Design the conductor that joins the fixed contact of a vacuum interrupter to the breaker's pole head. Positions count from the inner face of the steel end cap.

- **Cap:** 2 mm thick, with a 30.2 mm hole; the stem is brazed to it vacuum-tight.
- **Contact:** its flat back, 40 mm across, lies 105 mm inward. A 10 mm centring hole there has 9 mm of free depth; brazed.
- **Pole head:** clamped on the stem's outer face by an M16 x 55 bolt at 50 N·m. Head and washer together are 15 to 31 mm thick.
- **Spanner:** the stem must be held while the bolt is tightened, to spare the braze.
- **Room:** at most 56 mm outside the cap; inside, at most 50 mm across, because of a getter strip.
- **Current:** 1,250 A continuous; the stem also carries the heat out.
- **Closing force:** 3.2 kN.
- **Mass:** at most 1.6 kg.
- **Volume:** 6,000 a year.

Current and heat ask for thick copper, and the mass limit stops it. At 38 mm diameter the solid length carries 1,250 / 1,134 = 1.1 A/mm² and the stem weighs about 1.1 kg. At 50 mm it would weigh about 1.9 kg.

Oxygen-free copper conducts well and gives off little gas in the vacuum. The stem is turned from bar. A step from 38 to 30 mm makes a 4 mm wide shoulder, brazed against the cap's inner face. A 9.8 mm spigot, 8 mm long, centres the contact.

The bolt enters by 55 - 31 = 24 mm to 55 - 15 = 40 mm. The thread is 44 mm deep, so the bolt can't bottom before it clamps. The hole is blind and opens no path into the vacuum.

The terminal stands 17.5 mm out of the cap, with two milled flats for a 27 mm spanner. They stop 3.5 mm short of the end, which keeps the contact face whole: 1,250 / 434 = 2.9 A/mm². That face is silver plated after sealing, against oxide.

The model, in CadQuery:

```python
"""Fixed stem. z runs outward from the faces where the contacts meet; the cap's inner face, the brief's datum, is at z = 137."""

from math import radians, tan
import cadquery as cq

BRAZE = 0.2  # play of a brazed spigot, on its diameter
EDGE = 0.5  # usual chamfer
NECK_Z = 44
INSULATOR_L = 85
SKIRT_T = 1.5
REGISTER = 0.5  # how far one piece of the tube's wall sinks into the next
CAP_H = 8
CAP_T = 2
SPIGOT_D = 10
DISC_T = 5
CUP_H = 27
FIXED_D = 38
STEM_SPIGOT = 8
TERMINAL_D, TERMINAL_L = 30, 17.5  # outside the cap
TERMINAL_FLATS, TERMINAL_FLATS_L, TERMINAL_LAND = 27, 12, 3.5  # for an ISO 272 spanner
THREAD = 16
PITCH = 2
FIXED_THREAD_L = 44
DRILL_PAST = 7
DRILL_POINT = 140
INSULATOR_Z = NECK_Z + SKIRT_T - REGISTER
INSULATOR_END = INSULATOR_Z + INSULATOR_L
CAP_Z = INSULATOR_END + SKIRT_T - REGISTER
CAP_TOP = CAP_Z + CAP_H
CAP_FLOOR = CAP_TOP - CAP_T
STEM_Z = DISC_T + CUP_H
STEM_TIP = STEM_Z - STEM_SPIGOT
FIXED_END = CAP_TOP + TERMINAL_L


def stem(inner_d, step_z, outer_d, end_z, end_edge, thread_l):
    """A stem: the spigot for the contact, two diameters, and a blind thread in its terminal."""
    spigot_r, core_r = (SPIGOT_D - BRAZE) / 2, (THREAD - PITCH) / 2
    floor_z, point = end_z - thread_l - DRILL_PAST, core_r / tan(radians(DRILL_POINT / 2))
    return (
        cq.Workplane("XZ")
        .polyline([
            (0, STEM_TIP), (spigot_r - EDGE, STEM_TIP), (spigot_r, STEM_TIP + EDGE), (spigot_r, STEM_Z),
            (inner_d / 2, STEM_Z), (inner_d / 2, step_z), (outer_d / 2, step_z),
            (outer_d / 2, end_z - end_edge), (outer_d / 2 - end_edge, end_z),
            (core_r, end_z), (core_r, floor_z), (0, floor_z - point),
        ])
        .close()
        .revolve(360, (0, 0), (0, 1))
        .faces(">Z")
        .workplane(origin=(0, 0, end_z))
        .cskHole(THREAD, THREAD + 2 * EDGE, 90, depth=thread_l)
    )


def flats(across, from_z, length):
    """What two flats take off a stem."""
    return (
        cq.Workplane("XY", origin=(0, 0, from_z))
        .pushPoints([(0, -0.75 * across), (0, 0.75 * across)])
        .rect(across, across / 2)
        .extrude(length)
    )


rod = stem(FIXED_D, CAP_FLOOR, TERMINAL_D, FIXED_END, EDGE, FIXED_THREAD_L)
result = rod.cut(flats(TERMINAL_FLATS, FIXED_END - TERMINAL_LAND, -TERMINAL_FLATS_L))
```
